Robot tools are bolted to this part and taken off again many times. It passes their load to the measuring hub of a force sensor. Depths are from the tool face.

The tools bring a 32 mm spigot, 2 mm high; six M5 screws on a 43.5 mm circle from 0°, entering 5 mm; and two 2.5 mm pins on a 50 mm circle at 150° and 330°, entering 4 mm.

The hub's top is at 12. It has six M3 threads on a 22 mm circle from 0°, for M3 x 10 cap screws, two 3 mm reamed holes on a 24 mm circle at 90° and 270°, and an O-ring, 28.5 x 1, in its face. Fixed screw heads reach up to 9.8 between radius 24 and 32.

The surrounding bore is 66 mm and must not be touched. A soft lip bears on the part at depth 5. Loads are 400 N, 200 N sideways and 8 N m, with coolant about. We make 1,000 a year.

Repeated tool changes and coolant decide the material: 303 stainless, which needs no coating that could wear off and holds M5 screws in 5.5 mm of thread. It is turned on both sides from bar, drilled, tapped and passivated.

The disc is 64 mm across, which leaves 1 mm to the bore all round and gives the lip a turned surface. It is 8.5 mm thick, so its underside clears the fixed screw heads by 1.3 mm. The M5 holes are blind, because a long tool screw would otherwise bridge the moving and fixed sides.

A 32 mm boss, 3.5 mm high, reaches down to the hub and covers the O-ring. In the 2.5 mm deep centring recess, counterbores sink the M3 heads and leave 2.5 mm of metal under them. The 3 mm dowels are pressed in from below, and small holes above them allow them to be driven out. Hairlines 0.1 mm deep mark the two measuring axes.

The part in CadQuery (millimetres):

```python
"""Tool flange. Heights count up from the boss's underside, which lies on the hub; the tool face is at z = 12."""

import math
import cadquery as cq

EDGE = 0.4  # chamfer of outer edges
LEAD_IN = 0.3  # chamfer of bores and spigots
FLANGE_D = 64
RECESS_D = 32  # H7
RECESS_DEPTH = 2.5
RECESS_CHAMFER = 1
RECESS_CORNER = 0.4
MOUNT_PCD = 43.5
MOUNT_COUNT = 6
MOUNT_THREAD = 5
MOUNT_MOUTH = 5.5
FACE_DOWEL_PCD = 50
FACE_DOWEL_ANGLE = 150
FACE_DOWEL_D = 2.5  # H7, for ISO 8734 pins
FACE_DOWEL_MOUTH = 2.9
FACE_DOWEL_DEPTH = 5
HUB_SCREW_PCD = 22
HUB_SCREW_COUNT = 6
COUNTERBORE_D = 6.5  # DIN 974 for M3
COUNTERBORE_DEPTH = 7
HUB_DOWEL_PCD = 24
HUB_DOWEL_ANGLE = 90
KNOCK_OUT_D = 2.5  # the hub dowels close these holes from below, and are driven out through them
AXIS_MARK_DEPTH = 0.1  # 90 degree hairlines along X and Y
FLANGE_T = 8.5
FLANGE_BOSS_D = 32
FLANGE_BOSS_H = 3.5
FLANGE_H = FLANGE_T + FLANGE_BOSS_H
FLANGE_THREAD_DEPTH = 5.5  # blind, so that a tool screw can't reach the fixed side
FLANGE_DOWEL_DEPTH = 5.5
TAP_DRILL = {2: 1.6, 3: 2.5, 4: 3.3, 5: 4.2, 8: 7}
TAP_ROOM = {2: 0.8, 3: 1, 4: 1.4, 5: 1.5}
CLEARANCE = {2: 2.2, 3: 3.4, 4: 4.5, 6: 6.6}
DRILL_ANGLE = 140
FLAT = 180
REAM_ROOM = 0.6  # drilled beyond a blind reamed hole
REAM_STOCK = 0.1  # on the diameter
DOWEL_D = 3
DOWEL_PRESS = 0.02  # the hole that holds a dowel is reamed this much under
HUB_THREAD = 3


def drill_point(d, angle=DRILL_ANGLE):
    return round(d / 2 / math.tan(math.radians(angle / 2)), 3)


def bore_shape(steps, mouth, point=DRILL_ANGLE):
    """A hole down from z = 0 in steps of (diameter, depth), with a 90 degree mouth and the drill's point."""
    first, (last, deepest) = steps[0][0], steps[-1]
    outline, z = [(0, 0), (mouth / 2, 0)], (first - mouth) / 2
    for d, depth in steps:
        outline += [(d / 2, z), (d / 2, -depth)]
        z = -depth
    outline.append((0, -deepest - drill_point(last, point)))
    return cq.Workplane("XZ").polyline(outline).close().revolve(360, (0, 0), (0, 1))


def tapped_hole(d, depth, mouth=None):
    return bore_shape([(d, depth), (TAP_DRILL[d], depth + TAP_ROOM[d])], mouth or d + LEAD_IN)


def reamed_hole(d, depth, mouth):
    return bore_shape([(d, depth), (round(d, 1) - REAM_STOCK, depth + REAM_ROOM)], mouth)


def through_hole(d, depth, lead=LEAD_IN):
    return bore_shape([(d, depth)], d + 2 * lead, point=FLAT)


def on_circle(hole, z, pcd, count, start=0):
    """Copies of a hole at height z, spread evenly over a pitch circle."""
    return (
        cq.Workplane("XY", origin=(0, 0, z))
        .polarArray(pcd / 2, start, 360, count)
        .eachpoint(lambda loc: hole.val().moved(loc), True)
    )


r, boss, floor = FLANGE_D / 2, FLANGE_BOSS_D / 2, FLANGE_H - RECESS_DEPTH
mount = tapped_hole(MOUNT_THREAD, FLANGE_THREAD_DEPTH, MOUNT_MOUTH)
dowel = reamed_hole(FACE_DOWEL_D, FACE_DOWEL_DEPTH, FACE_DOWEL_MOUTH)
counterbore = bore_shape(
    [(COUNTERBORE_D, COUNTERBORE_DEPTH), (CLEARANCE[HUB_THREAD], floor)], COUNTERBORE_D + 2 * LEAD_IN, point=FLAT
)
knock_out = through_hole(KNOCK_OUT_D, floor)
hub_dowel = reamed_hole(DOWEL_D - DOWEL_PRESS, FLANGE_DOWEL_DEPTH, DOWEL_D + 2 * LEAD_IN).rotate((0, 0, 0), (1, 0, 0), 180)

corners = ((RECESS_D / 2, floor), (boss, FLANGE_BOSS_H))
flange = (
    cq.Workplane("XZ")
    .polyline([
        (0, 0), (boss - LEAD_IN, 0), (boss, LEAD_IN), (boss, FLANGE_BOSS_H), (r - EDGE, FLANGE_BOSS_H), (r, FLANGE_BOSS_H + EDGE),
        (r, FLANGE_H - EDGE), (r - EDGE, FLANGE_H), (RECESS_D / 2 + RECESS_CHAMFER, FLANGE_H), (RECESS_D / 2, FLANGE_H - RECESS_CHAMFER),
        (RECESS_D / 2, floor), (0, floor),
    ])
    .close()
    .revolve(360, (0, 0), (0, 1))
    .edges("%CIRCLE")
    .filter(lambda e: (round(e.radius(), 3), round(e.Center().z, 3)) in corners)
    .fillet(RECESS_CORNER)
    .cut(on_circle(mount, FLANGE_H, MOUNT_PCD, MOUNT_COUNT))
    .cut(on_circle(dowel, FLANGE_H, FACE_DOWEL_PCD, 2, FACE_DOWEL_ANGLE))
    .cut(on_circle(counterbore, floor, HUB_SCREW_PCD, HUB_SCREW_COUNT))
    .cut(on_circle(knock_out, floor, HUB_DOWEL_PCD, 2, HUB_DOWEL_ANGLE))
    .cut(on_circle(hub_dowel, 0, HUB_DOWEL_PCD, 2, HUB_DOWEL_ANGLE))
)
for plane in ("XZ", "YZ"):  # axis marks
    flange = flange.cut(
        cq.Workplane(plane)
        .polyline([(0, FLANGE_H - AXIS_MARK_DEPTH), (AXIS_MARK_DEPTH, FLANGE_H), (-AXIS_MARK_DEPTH, FLANGE_H)])
        .close()
        .extrude(r, both=True)
    )

result = flange
```
